This is the fixed half of a drone motor; it carries the wound stator and the rotor's two bearings. Heights are from the mounting face.

- Four M4 screws come up from below at (±10, ±22) and reach 5 mm in.
- Bearings 6001 (12 x 28 x 8) lie at 5 to 13 and 26 to 34. A cap fills the 5 mm of bore under the lower one.
- The stator has a 36 mm bore, is 20 mm high, starts at 12 and is bonded on. Its coils hang down to 9.5, between radii 35 and 46.
- The rotor's steel rim, 104 mm across, turns with its lower edge at 9.2.
- Three 4.6 mm leads run in side by side over the mounting surface and up to the coils.

The shaft pulls the lower bearing up with 260 N, and the stator twists with 11 N m at most. Air has to reach the coils from below. Make 240 a year.

Both bearing seats and the stator's seat must share one axis, so this is a lathe part, turned from a sawn disc of 6061.

A hub of 35.9 mm carries the stator, which stands on a 40 mm shoulder at height 12. Inside, the seats are 27.98 mm, a press fit. Between them the bore narrows to 25 mm, and that land takes the 260 N from the lower bearing: 2 MPa on 125 mm2. The hub's wall is 4 mm.

The foot is 58 mm across, enough to hold the four M4 threads. It is 5 mm high, so the 4.6 mm leads pass under the flange. The flange is 3.5 mm thick and 103 mm across, and closes the motor's underside 0.7 mm below the turning rim. Six 18 mm holes at radius 40 open it straight under the coils. They let air in, and the three leads rise together through one of them.

The part in FreeCAD (millimetres):

```python
"""Motor base."""

import math

import FreeCAD as App
import Part
from FreeCAD import Vector

BOND = 0.08
MOTOR_SCREWS = [(x, y) for x in (-10, 10) for y in (-22, 22)]
MOTOR_D, FOOT_D, FOOT_H, DISH_TOP = 104, 58, 5, 8.5
BEARING = (12, 28, 8)
BEARING_Z, HUB_TOP, HUB_WAY = (5, 26), 34, 25
STATOR_Z = 12
STATOR_BORE = 36
STATOR_STEP = 40
VENTS, VENT_D, VENT_R = 6, 18, 40


def sin(angle):
    return math.sin(math.radians(angle))


def cos(angle):
    return math.cos(math.radians(angle))


def polar(r, angle):
    return (r * cos(angle), r * sin(angle))


def turn(profile):
    """Revolves a list of (diameter, height) about the Z axis."""
    points = [Vector(d / 2, 0, z) for d, z in profile]
    section = Part.Face(Part.makePolygon(points + points[:1]))
    return section.revolve(Vector(0, 0, 0), Vector(0, 0, 1), 360)


def drill(shape, points, d, start, end):
    """Holes along the Z axis."""
    return shape.cut([Part.makeCylinder(d / 2, end - start, Vector(x, y, start)) for x, y in points])


BASE_OUTSIDE = [(FOOT_D - 1, 0), (FOOT_D, 0.5), (FOOT_D, FOOT_H), (MOTOR_D - 2, FOOT_H), (MOTOR_D - 1, FOOT_H + 0.5), (MOTOR_D - 1, DISH_TOP), (STATOR_STEP, DISH_TOP), (STATOR_STEP, STATOR_Z),
                (STATOR_BORE - BOND, STATOR_Z), (STATOR_BORE - BOND, HUB_TOP - 1), (STATOR_BORE - BOND - 1, HUB_TOP)]
BEARING_SEAT = BEARING[1] - 0.02  # N7
BASE_INSIDE = [(BEARING_SEAT + 1, 0), (BEARING_SEAT, 0.5), (BEARING_SEAT, BEARING_Z[0] + BEARING[2]), (HUB_WAY, BEARING_Z[0] + BEARING[2]), (HUB_WAY, BEARING_Z[1]),
               (BEARING_SEAT, BEARING_Z[1]), (BEARING_SEAT, HUB_TOP - 0.5), (BEARING_SEAT + 1, HUB_TOP)]
VENT_AT = [polar(VENT_R, 360 * k / VENTS) for k in range(VENTS)]

base = turn(BASE_OUTSIDE + BASE_INSIDE[::-1])
base = drill(base, MOTOR_SCREWS, 4, 0, DISH_TOP)
base = drill(base, VENT_AT, VENT_D, 0, DISH_TOP)  # the phase leads rise through one of them

result = base
Part.show(result)
```
